Design the pane in front of a delivery robot's rear-facing depth camera.

- It closes an opening in a black plastic cover, 3 mm thick and bowed to an outside radius of 400 mm about an upright axis.
- Opening: 222 mm wide across the outside, 30 mm high, corner radius 14.5 mm, cut square to the sheet.
- Camera: 90 x 25 mm, in the middle, its front 6 mm behind the cover's inside. It works in near infrared and visible light.
- From outside, the camera should not be noticed.
- The cover is wiped every day, so no ledge may hold dirt.
- No screws; room behind is taken by the camera and its bracket.
- One per robot, 150 a year.

A pane lapped behind the cover would be easier to fit, but it would leave a 3 mm step all round for dirt. I set the pane into the opening, flush on both faces, and bond it by its edge.

That makes it 3 mm thick, bowed to the cover's 400 mm radius, and 0.1 mm smaller than the opening on every side for the adhesive. The corners have a radius of 14.4 mm and so run almost into half circles at the ends.

Smoked acrylic hides the camera, cuts cleanly and takes the gentle bow when warm. I bow an oversize blank hot and cut the outline afterwards, on a bowed jig and square to the sheet: acrylic shrinks by up to about 2% when it is first heated, some 4 mm over this width, and a pane cut flat would miss the 0.1 mm bond line. The tint must be checked with the camera, since it has to pass near infrared. Disinfectant can craze acrylic that is under stress, so the wipes in use need a test on a bowed sample.

The part in CadQuery (millimetres):

```python
"""Rear window. Dark pane of the rear camera, flush in the black cover, bonded into its opening by the edge.
Drawn in its place on the robot: x from the middle, y forward from the drive axle, z up from the floor."""

import math
import cadquery as cq

WALL = 3  # all ABS covers
GLUE = 0.1  # bond line
REAR_Y = -266  # crown of the bowed rear
BOW_R = 400
WINDOW_Z, WINDOW = 411, (222, 30)
BOW_Y = REAR_Y + BOW_R  # centre of the bow


def bow_cutter(half, z0, z1, r):
    """An opening in the bowed rear, half wide outside, cut square to the sheet."""
    angle = math.asin(half / BOW_R)
    sin, cos = math.sin(angle), math.cos(angle)
    return (
        cq.Workplane(cq.Plane(origin=(0, BOW_Y, 0), xDir=(-sin, -cos, 0), normal=(-cos, sin, 0)))
        .moveTo(BOW_R, (z0 + z1) / 2)
        .rect(16, z1 - z0)
        .revolve(2 * math.degrees(angle), (0, 0, 0), (0, 1, 0))
        .edges("%LINE and (not |Z)")
        .fillet(r)
    )


shell = cq.Workplane("XY", origin=(0, BOW_Y, 0)).circle(BOW_R).circle(BOW_R - WALL).extrude(500)
pane = bow_cutter(
    WINDOW[0] / 2 - GLUE, WINDOW_Z - WINDOW[1] / 2 + GLUE, WINDOW_Z + WINDOW[1] / 2 - GLUE, 14.4
).intersect(shell)

result = pane
```
